A caster's fork turns about this upright pin. Heights count from the top of the fork's crown, a steel tube 40 mm high with a 25 mm hole through it.

- Two taper roller bearings, bore 25, width 15: the lower stands at 11 to 26 mm, the upper at 68 to 83.
- A shaft seal for 32 mm diameter runs at 3 to 10 mm.
- A 3 mm washer and an M20 x 1.5 lock nut, 24 mm high, set the bearings from above.
- Two 3 mm leads pass up through the pin to a slip ring, whose 7.8 mm spigot enters the top.
- Worst load, at the ground 455 mm below: 2 kN upward, 100 mm behind the axis, with 300 N of drag.
- Permanently joined to the crown. Two a year.

Load first: just above the lower bearing's shoulder the moment is 2,000 x 0.1 + 300 x 0.466 = 340 N m. A 25 mm pin with an 8 mm bore has 1,520 mm³, so 224 MPa. S355 carries that and still welds to the crown.

I turn it from bar with both bearing seats and the thread in one holding, so they run true. A 32 mm collar, 11 mm high, does two jobs: the seal runs on it and the lower bearing stands on it. Its edge is chamfered to lead it into the seal.

The 25 mm seat ends at 79 mm, below the upper bearing's top face. The nut therefore presses on the bearing, never on the pin. The thread reaches 112 mm, 2 mm past the nut.

Below, a 24.9 mm shank passes through the crown and stands out 3 mm for a weld. The 8 mm bore is drilled from both ends, as the pin is 155 mm long.

The part in CadQuery (millimetres):

```python
"""Swivel pin."""

import cadquery as cq

CROWN = (60, 40, 3)
CROWN_Z = 415
SWIVEL_D = 25
HOUSING_Z = 458
HOUSING_H = 80
LIP_SEAL_D = 32
LIP_SEAL_ROOM = 8
SWIVEL_BORE = 8
SWIVEL_THREAD = 29


def turned(profile):
    """A half section (radius, z), revolved about z."""
    return cq.Workplane("XZ").polyline(profile).close().revolve(360, (0, 0, 0), (0, 1, 0))


CROWN_GAP = HOUSING_Z - CROWN_Z - CROWN[1]
COLLAR_H = CROWN_GAP + LIP_SEAL_ROOM
PIN_TOP = CROWN_GAP + HOUSING_H
PIN_FOOT, PIN_END = -CROWN[1] - 3, PIN_TOP + SWIVEL_THREAD
SWIVEL_PIN = [(SWIVEL_BORE / 2, PIN_FOOT), (SWIVEL_D / 2 - 1, PIN_FOOT), (SWIVEL_D / 2 - 0.05, PIN_FOOT + 1), (SWIVEL_D / 2 - 0.05, 0),
              (LIP_SEAL_D / 2, 0), (LIP_SEAL_D / 2, COLLAR_H - 2), (LIP_SEAL_D / 2 - 0.8, COLLAR_H), (SWIVEL_D / 2, COLLAR_H),
              (SWIVEL_D / 2, PIN_TOP - 4), (SWIVEL_D / 2 - 1, PIN_TOP - 3), (10, PIN_TOP - 3), (10, PIN_END - 1.2), (8.8, PIN_END), (SWIVEL_BORE / 2, PIN_END)]

pin = turned(SWIVEL_PIN)

result = pin
```
